- Lifts the fixed end of a beam load cell 3 mm off a flat steel rail, so that the rest of the beam can bend freely.
- Datum: midpoint between the beam's two M5 fixing holes, which are 15 mm apart along the beam.
- The beam is 12.7 mm wide and ends 12.5 mm from datum on the outer side. On the other side the thin, bending part starts 17.7 mm from datum and must not be supported.
- An 8 mm post stands 14 mm outward and 13 mm sideways from datum.
- The load acts 55 mm inward from datum: 7 N in use, 24 N at overload.
- Indoors, sometimes damp.
- 600 a year.

This is a clamped packing piece, so it must be flat, hard and the right thickness. I cut it from 3 mm S235 sheet, tumble off the burrs that would tilt the beam, and zinc plate it.

At overload the screws resist 24 x 55 = 1,320 N mm. Over their 15 mm spacing that is about 88 N, which steel takes without creeping. A plastic spacer could relax under the screws and let the zero drift.

The outline is 27 x 14 mm. Its length supports the beam all round both screws but ends 13.5 mm from the middle, 4 mm before the bending part. Its width covers the beam and leaves 2 mm to the post. The two 5.5 mm holes clear the M5 screws, and the corners are rounded by 2 mm. It is symmetrical, so it cannot be fitted the wrong way round.

CAD program (build123d, mm):

```python
"""Cell spacer."""

from build123d import *

M5_FREE = 5.5
CELL_HOLES = 15
CELL_SPACER = 3


def level(z):
    return Plane.XY.offset(z)


def rounds(plane, points, d):
    with BuildSketch(plane) as sketch:
        with Locations(*points):
            Circle(d / 2)
    return sketch.sketch


def pierce(plane, points, d):
    """Holes through the sheet that has one face on the plane."""
    extrude(rounds(plane, points, d), amount=3.1, both=True, mode=Mode.SUBTRACT)


with BuildPart() as spacer:
    with BuildSketch():
        RectangleRounded(CELL_HOLES + 12, 14, 2)
    extrude(amount=CELL_SPACER)
    pierce(level(0), [(-CELL_HOLES / 2, 0), (CELL_HOLES / 2, 0)], M5_FREE)

result = spacer.part
```
